Under each rotor of a folding toy quadcopter sits a guard, which is also its landing foot. Distances are outward from the craft's centre line; heights are from the floor.

- Rotor: 69.3 mm out, blades 56 mm across, about 26 mm up. Its wash goes down through the guard.
- In level flight, a flat wall must meet the guards before the blades.
- The arm above has an underside of 47.2 mm spherical radius, centred 59 mm out and 48.5 mm up. It is 8.8 mm wide at the hinge, about 7.6 mm further out, and about 11.5 mm at the motor. Its open wire channel needs closing. Nearer in than about 27 mm the arm is a hollow knuckle, open below: its two cheeks reach down to 48.5 mm radius, and the gap of 6.6 to 6.7 mm between them needs closing too.
- The arm offers a pilot for a 1.4 mm screw 61.6 mm out, and two 1.3 mm holes 29.3 mm out, 2.75 mm either side, up to 15.8 mm high.
- Arm and guard fold up by 90 degrees about an axis 25 mm out and 21.5 mm up. The four must then fit a 105 mm cube and shield the blades.
- Falls of 1 m; 400,000 a year.

Folded up, the centre of the arm's sphere lands 2 mm past the craft's centre line. If each guard follows that sphere, the four close into nearly one ball, so I cut the guard as a petal from a ball of 48.5 mm outer radius. Folded, it reaches 46.5 mm from the centre line, inside the cube.

The petal is 56 mm wide and its tip lies 103 mm out, 5.7 mm beyond the blade. It is a loop, open inside for the wash, with a strip 7.8 mm wide that closes the wire channel and a 12.4 mm pad under the motor.

The wall is 1.3 mm, and a raised rim makes the edge 1.8 mm where it meets walls. PA6 takes the falls, and a moulding suits this shape and number.

Two six-sided pegs crush their corners in the round holes and stop the guard turning. One screw keeps it on, with its head sunk so that it doesn't touch the floor.

The model, in FreeCAD:

```python
"""Guard."""

import math

import FreeCAD as App
import Part
from FreeCAD import Vector

MOTOR_PITCH = 98
ROTOR_X = MOTOR_PITCH / math.sqrt(2)
BALL_R, BALL_X = 48.5, 59
BALL = Vector(BALL_X, 0, BALL_R)
GUARD_WALL, RIM_H, RIM_W = 1.3, 0.5, 1
SEAT_R = BALL_R - GUARD_WALL
RIM_R = SEAT_R - RIM_H
PETAL = [(103, 0), (101, 9), (94, 18.5), (82, 25.5), (68, 28), (56, 26.5), (47, 22), (41, 17), (36, 11.8), (31, 9), (26.5, 7.7)]
WINDOW = [(100.5, 0), (99, 7), (91, 16.5), (81, 21.5), (68, 23.2), (57, 21), (49, 17), (45, 13), (42.6, 8), (43.6, 4.8), (48, 3.4)]
ROOT_ANGLE, TONGUE_ANGLE = 42.7, 55  # from the ball's lowest point
WING_X, TONGUE_X = 30.6, 19.6
STRIP_W, PAD_D, TONGUE_W = 7.8, 12.4, 6.4
PEG_X = 29.3
PEG_Y = 2.75
PEG_D = 1.4
PEG_TOP = 15.4
GUARD_SCREW_X, GUARD_SCREW_Z = 61.6, 0.7
KNUCKLE_W = 8.8
CLEAR_D = 1.6
SINK_D = 2.6


def polar(radius, degrees, centre=(0, 0)):
    return (centre[0] + radius * math.cos(math.radians(degrees)), centre[1] + radius * math.sin(math.radians(degrees)))


def on_ball(degrees, radius):
    """The point (x, z) so many degrees outward from the lowest point of the guard's ball."""
    return polar(radius, degrees - 90, (BALL.x, BALL.z))


def ball(radius):
    sphere = Part.makeSphere(radius)
    # poles along y and seam on top, clear of the guard
    sphere.Placement = App.Placement(BALL, App.Rotation(Vector(1, 1, 1), -120))
    return sphere


def side_prism(points, width):
    """An outline (x, z), as wide as this about y = 0."""
    corners = [Vector(x, -width / 2, z) for x, z in points]
    return Part.Face(Part.makePolygon(corners + corners[:1])).extrude(Vector(0, width, 0))


def spline_edge(points):
    curve = Part.BSplineCurve()
    curve.interpolate(points)
    return curve.toShape()


def spline_wire(points):
    """A spline through the points, closed by a straight line."""
    return Part.Wire([spline_edge(points), Part.makeLine(points[-1], points[0])])


def beyond(shape, x):
    """What lies on the +x side of a plane across the part."""
    return shape.common(Part.makeBox(300, 300, 300, Vector(x, -150, -150)))


def ball_rays(half_outline, inset=0.0):
    """Unit rays from the ball's centre through a symmetric outline on the ball, or so far inside it."""
    plan = spline_edge([Vector(x, -y, 0) for x, y in half_outline[:0:-1]] + [Vector(x, y, 0) for x, y in half_outline])
    rays = []
    for k in range(81):
        u = plan.getParameterByLength(plan.Length * k / 80)
        p, q = plan.valueAt(u), plan.tangentAt(u)
        ray = Vector(p.x - BALL.x, p.y, -math.sqrt(BALL_R**2 - (p.x - BALL.x) ** 2 - p.y**2))
        along = Vector(q.x, q.y, -(q.x * ray.x + q.y * ray.y) / ray.z)
        rays.append((ray + along.cross(ray).normalize() * inset).normalize())
    return rays


def ray_cone(half_outline, inset=0.0):
    """All that lies between the ball's centre and the outline, so that cut edges stand square to the ball."""
    rays = ball_rays(half_outline, inset)
    wires = []
    for drop in (BALL_R + 1, 15):
        wires.append(spline_wire([Vector(BALL.x - r.x * drop / r.z, -r.y * drop / r.z, BALL.z - drop) for r in rays]))
    return Part.makeLoft(wires, True, True)


def sector(first, last, width):
    """A wedge of the guard's ball between two angles from its lowest point."""
    return side_prism([(BALL.x, BALL.z), on_ball(first, 2 * BALL_R), on_ball(last, 2 * BALL_R)], width)


def guard_windows():
    """The opening inside the loop, less the strip under the arm and the pad under the motor."""
    fillet_r = 6
    pad = (ROTOR_X, 0)
    turn = math.degrees(math.asin((STRIP_W / 2 + fillet_r) / (PAD_D / 2 + fillet_r)))
    centre = polar(PAD_D / 2 + fillet_r, 180 - turn, pad)
    fillet = [
        (centre[0], STRIP_W / 2),
        polar(fillet_r, -(90 + turn) / 2, centre),
        polar(PAD_D / 2, 180 - turn, pad),
    ]
    upper = [Vector(x, y, -2) for x, y in fillet]
    lower = [Vector(x, -y, -2) for x, y in fillet]
    strip = Part.makePolygon([lower[0], Vector(0, -STRIP_W / 2, -2), Vector(0, STRIP_W / 2, -2), upper[0]])
    plan = Part.Wire(strip.Edges + [
        Part.Arc(upper[0], upper[1], upper[2]).toShape(),
        Part.Arc(upper[2], Vector(ROTOR_X + PAD_D / 2, 0, -2), lower[2]).toShape(),
        Part.Arc(lower[2], lower[1], lower[0]).toShape(),
    ])
    return ray_cone(WINDOW).cut(Part.Face(plan).extrude(Vector(0, 0, BALL_R)))


def guard_outline():
    tongue = sector(-ROOT_ANGLE + 1, -TONGUE_ANGLE, TONGUE_W)  # tongue that closes the back of the knuckle
    return beyond(ray_cone(PETAL).fuse(tongue).removeSplitter(), TONGUE_X)


def make_guard():
    # what the raised rim and the two root wings surround
    edge = spline_wire([Vector(BALL.x + r.x * RIM_R, r.y * RIM_R, 0) for r in ball_rays(PETAL, RIM_W)])
    dish = beyond(Part.Face(edge).extrude(Vector(0, 0, BALL_R)), WING_X)
    dish = dish.fuse(sector(-30, -TONGUE_ANGLE - 3, KNUCKLE_W + 0.3)).removeSplitter()
    dish = dish.common(ball(SEAT_R))

    guard = guard_outline().common(ball(BALL_R)).cut(ball(RIM_R))
    guard = guard.cut(dish).cut(guard_windows())

    pegs = []  # six-sided, so that their corners crush in the round holes of the arm's root
    for y in (PEG_Y, -PEG_Y):
        corners = [Vector(*polar(PEG_D / 2, 60 * k, (PEG_X, y)), PEG_TOP - 6) for k in range(6)]
        peg = Part.Face(Part.makePolygon(corners + corners[:1])).extrude(Vector(0, 0, 6))
        peg = peg.makeChamfer(0.2, [e for e in peg.Edges if e.CenterOfMass.z > PEG_TOP - 0.01])
        pegs.append(peg.common(ball(SEAT_R + 0.5)))
    guard = guard.multiFuse(pegs).removeSplitter()

    screw = Vector(GUARD_SCREW_X, 0, GUARD_SCREW_Z)
    guard = guard.cut(Part.makeCylinder(SINK_D / 2, 2, screw - Vector(0, 0, 2)))
    guard = guard.cut(Part.makeCylinder(CLEAR_D / 2, 2, screw))
    return guard.removeSplitter()


result = make_guard()
Part.show(result)
```
